All the tugger's power electronics need one carrier in its tower. Heights are from the floor, widths from the middle.

It bolts to the rear faces of two 30 mm posts, centred 170 either side, by M6 screws at 700 and 1,130. Covers leave 265 either side; shelves leave heights 624 to 1,198.

Facing rearward, to a hatch 280 wide from 706 to 1,170: drives 150 × 200 and 100 × 140, contactors 60 × 90 and 56 × 80, fuse holder 84 × 110, computer 100 × 190, a 320 rail with modules 100 high, and a 140 × 100 circuit board. Facing forward: a 60 × 220 brake resistor, 5 kJ a stop. Units weigh 10 kg together, with 3.5 mm flanges for M4 × 8 screws.

Five motor leads, stacked 48 high and 10 wide, come through 22.5 right at 850. Sensor leads and the resistor's two 7 mm leads cross too. Up to 40 °C; 200 a year.

Heat decides the material. A bare sheet of 5052-H32 aluminium, 510 × 530 × 5 mm, weighs about 3.6 kg and stores 3.2 kJ per kelvin. A 5 kJ stop therefore warms it by about 1.6 K once the heat has spread. It stays unpainted so the drives sit metal to metal.

It is flat and laser-cut, then drilled and tapped. At 5 mm, an M4 × 8 screw through a 3.5 mm flange gets 4.5 mm of thread and doesn't come out on the other side. That lets the resistor sit on the front, partly behind the circuit board.

Drives, main contactor, fuses and board fill the middle. The computer and the smaller contactor stand at the sides, beyond the hatch's width, and the rail runs across at height 1,110. Six 4.2 mm holes take the board's standoffs. An 18 × 52 window passes the motor leads, with two M4 threads for their clamp, and a 90 × 30 window passes the sensor leads and the resistor's. The 90 × 30 window gets edge trim, so that its leads don't chafe. The motor leads' window is only deburred: their clamp lies flat over it on the rear face, where trim would be in the way, and holds the leads at least 2 mm off its edges.

CAD program (build123d, mm):

```python
"""Electrical plate, drawn lying flat: x runs to the right from the middle, y is the height from the floor, and z = 0 is the front face, which meets the posts."""

from build123d import *

lead_clamp_screws = [(-32, 0), (32, 0)]
post_y = 170
gear_plate_screws_z = (700, 1130)
gear_plate_t = 5
gear_plate_w = 510
gear_plate_z = (650, 1180)
units = {"Traction drive": (-70, 800, 150, 200, 60), "Steering drive": (90, 770, 100, 140, 45), "Contactor": (-45, 975, 60, 90, 70),
         "Fuse holder": (-125, 975, 84, 110, 40), "Steering contactor": (-212, 790, 56, 80, 50), "Computer": (202, 807, 100, 190, 110),
         "Brake resistor": (90, 1010, 60, 220, 40)}  # all but the resistor face the hatch
plate_way = (90, 870)
lead_way = (22.5, 850)
rail_z, rail_length = 1110, 320  # IEC 60715 top-hat rail, 35 x 7.5
board_at = (78, 950)
board_holes = [(x, side * y) for x, y in ((-65, 45), (0, 29), (65, 45)) for side in (-1, 1)]


def both(points, axis=1):
    """Each point and its mirror image."""
    return [tuple(-v if i == axis and side else v for i, v in enumerate(p)) for p in points for side in (1, 0)]


def contour(corners, inset=0):
    """A face with these corners, rounded where a radius is given."""
    with BuildSketch(mode=Mode.PRIVATE) as sketch:
        Polygon(*[c[:2] for c in corners], align=None)
        for c in corners:
            if len(c) > 2:
                fillet(sketch.vertices().sort_by_distance((c[0], c[1], 0))[0], c[2])
        if inset:
            offset(amount=-inset, kind=Kind.INTERSECTION)
    return sketch.face()


def rounded(width, height, radius, at=(0, 0)):
    return contour([(at[0] + i * width / 2, at[1] + k * height / 2, radius) for i, k in ((-1, -1), (1, -1), (1, 1), (-1, 1))])


CLEAR = {3: 3.4, 4: 4.5, 5: 5.5, 6: 6.6, 8: 9, 10: 11, 16: 17.5}


def about(centre, places):
    return [(centre[0] + x, centre[1] + y) for x, y in places]


def unit_screws(name):
    """On the electrical plate, through the unit's flange."""
    y, z, width, height, _ = units[name]
    return [(y + i * (width / 2 - 7), z + k * (height / 2 - 6)) for i, k in (((-1, -1), (1, 1), (-1, 1), (1, -1)) if width >= 60 else ((-1, -1), (1, 1)))]


rail_screws = both([(rail_length / 2 - 6, rail_z)], 0)
board_screws, plate_clamp_screws = about(board_at, board_holes), about(lead_way, [screw[::-1] for screw in lead_clamp_screws])
outline = rounded(gear_plate_w, gear_plate_z[1] - gear_plate_z[0], 6, (0, sum(gear_plate_z) / 2))
thickness = gear_plate_t
holes = [(CLEAR[6], both([(post_y, z) for z in gear_plate_screws_z], 0)), (4, [p for name in units for p in unit_screws(name)] + rail_screws + plate_clamp_screws),
                  (4.2, board_screws)]
windows = [rounded(90, 30, 14, plate_way), rounded(18, 52, 6, lead_way)]

with BuildPart() as piece:
    with BuildSketch():
        add(outline)
        for window in windows:
            add(window, mode=Mode.SUBTRACT)
        for d, places in holes:
            with Locations(*places):
                Circle(d / 2, mode=Mode.SUBTRACT)
    extrude(amount=thickness)

result = piece.part
```
